On a child's walking frame, a screw that sets the lean of a post reacts against a 28 mm barrel, which must swivel a little in two side supports. This part is one of those supports; 800 are needed a year. Take the barrel's axis as datum. A 25 mm frame tube runs parallel to it, 22 mm ahead and 54 mm above. An upright 25 mm tube stands with its axis 5 mm ahead, and its capped top ends 18 mm below the datum. The supports lie against the two sides of that upright and join it to the upper tube, both of steel. The post's lugs move in the same plane: when upright, they fill a circle of about 11 mm radius centred 39 mm ahead of the datum, and they need about 4 mm of air. The screw puts up to 750 N fore and aft on each support. The frame is used indoors and on paved yards.

The load lies in the plane of the support, so a flat plate does the job. It is laser-cut from 3.42 mm S355 and welded to both tubes. Bearing pressure under the barrel is 750 N / (28 × 3.42 mm) = 8 MPa.

The outline is a hull round three circles: 21 mm radius at the barrel, 15.5 mm at the upper tube and 9 mm at the foot. The foot overlaps the upright by 51 mm, which gives length for the weld. The top is cut to the upper tube's 12.5 mm radius and stops 6 mm short of its axis, so the plate can be brought up from below.

The hole is 28.3 mm, which lets the barrel swivel. The front edge is cut back on a 16 mm radius round the lugs, and that still leaves about 9 mm of steel in front of the hole.

CAD program (CadQuery, mm):

```python
"""Tilt cheek. From the upright's side to the upper tube (the arch); its origin is the barrel's axis, its x points to the rear and its y up."""

import cadquery as cq

TUBE_D = 25
ARCH_Y = 620
ARCH_Z = 558
CROSS_MID_Y = 637
COPE_LAND = 6  # the coped top stops this far short of the upper tube's axis
CHEEK_T = 3.42
CHEEK_R = 21
CHEEK_FOOT = 440
CHEEK_FOOT_R = 9
POST_TOP = 522
COLLAR_H = 36
COLLAR_Z = POST_TOP - COLLAR_H / 2
EYE_Y = 603
EYE_LUG_R = 11
EYE_LUG_ROOM = 5  # the cheeks are cut back round the lugs
BARREL_Y = 642
BARREL_D = 28
BARREL_PLAY = 0.3

arch = cq.Vector(ARCH_Y - BARREL_Y, ARCH_Z - COLLAR_Z, 0)
outline = (
    cq.Sketch()
    .arc((0.0, 0.0), CHEEK_R, 0.0, 360.0)
    .arc((arch.x, arch.y), TUBE_D / 2 + 3, 0.0, 360.0)
    .arc((CROSS_MID_Y - BARREL_Y, CHEEK_FOOT - COLLAR_Z), CHEEK_FOOT_R, 0.0, 360.0)
    .hull()
)
top = (
    cq.Workplane(cq.Plane(origin=arch - arch.normalized() * COPE_LAND, xDir=arch, normal=(0, 0, 1)))
    .rect(4 * CHEEK_R, 4 * CHEEK_R, centered=(False, True))
    .extrude(CHEEK_T)
)
cheek = (
    cq.Workplane("XY")
    .placeSketch(outline)
    .extrude(CHEEK_T)
    .moveTo(arch.x, arch.y)
    .circle(TUBE_D / 2)
    .moveTo(EYE_Y - BARREL_Y, 0)
    .circle(EYE_LUG_R + EYE_LUG_ROOM)
    .moveTo(0, 0)
    .circle((BARREL_D + BARREL_PLAY) / 2)
    .cutBlind(CHEEK_T)
    .cut(top)
)

result = cheek
```
